This closes the underside of a small steering servo, below its metal case. Datum: centre of the case's lower face; depths are measured down from it.
- Case outline 35 × 15 mm, corners 0.8 mm. Inside it, the side walls stand at y = ±6.3, and corner posts begin at |x| = 13.5 and |y| = 3.5. The cover must locate on these within 0.1 mm.
- Four screws, 1.7 × 21 mm, heads 2.7 mm across and 1 mm high, at (±15.4, ±5.4). Their tips must reach 18.1 mm above the datum, and the heads must not stand out.
- The motor's rear end, at x = −6.89, reaches 2.6 mm deep.
- A circuit board's underside is 0.8 mm deep. A 3 mm foam strip below it should be squeezed by about a third.
- At the +x end the rim presses on a rubber lead bushing, 5 mm wide.
- Total depth at most 5 mm; 20,000 a year.

The screws set the height. A 21 mm screw whose tip reaches 18.1 mm has its head seat 2.9 mm deep, and pockets of 1.1 mm sink the heads by 0.1 mm. That makes the cover 4 mm deep.

The floor's inner face is also 2.9 mm deep. It clears the motor by 0.3 mm and squeezes the foam from 3 to 2.1 mm.

Glass-filled PA6 is tough under screw heads, and its swelling does no harm in a piece that only closes the case. It is moulded with 1 mm walls, a 1.1 mm floor and 0.5° of draft. Solid corner posts carry the clamping force straight up into the case. Four 1.2 mm pegs, 0.9 mm high, stand at (±12.8, ±5.6), where each sits 0.1 mm from both a side wall and a post.

The screw pockets are open at the corners. Closed ones would leave a sliver of about 0.1 mm at the chamfered bottom edge.

CAD program (CadQuery, mm):

```python
"""Bottom cover. z = 0 is its outer underside and z runs up; the datum, the case's lower face, is at z = BAND_Z."""

import cadquery as cq

LENGTH = 35
WIDTH = 15
CORNER = 0.8
DRAFT = 0.5
BAND_Z = 4
SCREW_X, SCREW_Y = 15.4, 5.4
SCREW_SEAT = 1.1
SCREW_HOLE = 1.9
POST_R = 1.9  # corner posts round the screws
PEG_D, PEG_H, PEG_PLAY = 1.2, 0.9, 0.1  # pegs that locate in the middle case
LEAD_IN = 0.3
ROOF = 1
ROOT_R = 0.3
BAND_WALL = 1.2
PEG_X, PEG_Y = SCREW_X - POST_R - PEG_D / 2 - PEG_PLAY, WIDTH / 2 - BAND_WALL - PEG_D / 2 - PEG_PLAY
BASE_CHAMFER, POCKET_R = 0.5, 2
DIMPLE_X, DIMPLE_D, DIMPLE_H, PIP_D = 15.1, 2.2, 0.4, 0.8
PANEL_X, PANEL_Y, PANEL_L, PANEL_W, PANEL_H = 4.8, 4.9, 14, 3, 0.1  # a sunk panel, left blank
BASE_FLOOR, BASE_WALL = 1.1, 1
CORNERS = [(sx, sy) for sx in (-1, 1) for sy in (-1, 1)]
SCREWS = [(sx * SCREW_X, sy * SCREW_Y) for sx, sy in CORNERS]
PEGS = [(sx * PEG_X, sy * PEG_Y) for sx, sy in CORNERS]


def level(z):
    return cq.Workplane("XY", origin=(0, 0, z))


def corner_pads(x, y, radius):
    """Four pads that fill the case's corners beyond x and y."""
    size = 10
    return (
        cq.Sketch()
        .rarray(2 * x + size, 2 * y + size, 2, 2)
        .rect(size, size)
        .reset()
        .vertices()
        .fillet(radius)
        .reset()
    )


cover = (
    level(BAND_Z)
    .placeSketch(cq.Sketch().rect(LENGTH, WIDTH).vertices().fillet(CORNER).reset())
    .extrude(-BAND_Z, taper=DRAFT)
    .faces("<Z")
    .edges()
    .chamfer(BASE_CHAMFER)
)

# Inside: low pads behind the screw pockets, and posts that bear on the middle case
posts = (
    level(BAND_Z)
    .placeSketch(corner_pads(PEG_X - PEG_D / 2 - PEG_PLAY, SCREW_Y - POST_R, ROOF))
    .extrude(BASE_FLOOR - BAND_Z, taper=-DRAFT)
)
inside = (
    level(BAND_Z)
    .rect(LENGTH - 2 * BASE_WALL, WIDTH - 2 * BASE_WALL)
    .extrude(BASE_FLOOR - BAND_Z, taper=DRAFT)
    .cut(posts)
)
floor_edges = cq.selectors.BoxSelector(
    (-LENGTH / 2, -WIDTH / 2, BASE_FLOOR - 0.1), (LENGTH / 2, WIDTH / 2, BASE_FLOOR + 0.1)
)
cover = cover.cut(inside).edges(floor_edges).edges("%LINE").fillet(ROOT_R)

pads = (
    level(BASE_FLOOR)
    .placeSketch(
        corner_pads(SCREW_X - POCKET_R - BASE_WALL, SCREW_Y - POCKET_R - BASE_WALL, POCKET_R + BASE_WALL)
    )
    .extrude(BASE_WALL)
    .intersect(level(BASE_FLOOR).rect(LENGTH - BASE_WALL, WIDTH - BASE_WALL).extrude(BASE_WALL))
)
pegs = level(BAND_Z).pushPoints(PEGS).circle(PEG_D / 2).extrude(PEG_H)
cover = cover.union(pads).union(pegs).faces(">Z").edges().chamfer(LEAD_IN)

# Screw pockets, open at the corners
pockets = (
    level(0)
    .placeSketch(corner_pads(SCREW_X - POCKET_R, SCREW_Y - POCKET_R, POCKET_R))
    .extrude(SCREW_SEAT)
)
holes = level(0).pushPoints(SCREWS).circle(SCREW_HOLE / 2).extrude(BAND_Z)
cover = cover.cut(pockets).cut(holes)

dimple = cq.Solid.makeCone(DIMPLE_D / 2, DIMPLE_D / 2 - DIMPLE_H, DIMPLE_H, pnt=cq.Vector(DIMPLE_X, 0, 0))
pip = level(DIMPLE_H).center(DIMPLE_X, 0).circle(PIP_D / 2).extrude(-DIMPLE_H / 2)
cover = cover.cut(cq.Workplane(obj=dimple)).union(pip)

panel = (
    level(0)
    .center(PANEL_X, PANEL_Y)
    .rect(PANEL_L, PANEL_W)
    .extrude(PANEL_H)
    .edges("|Z")
    .fillet(ROOT_R)
)
result = cover.cut(panel)
```
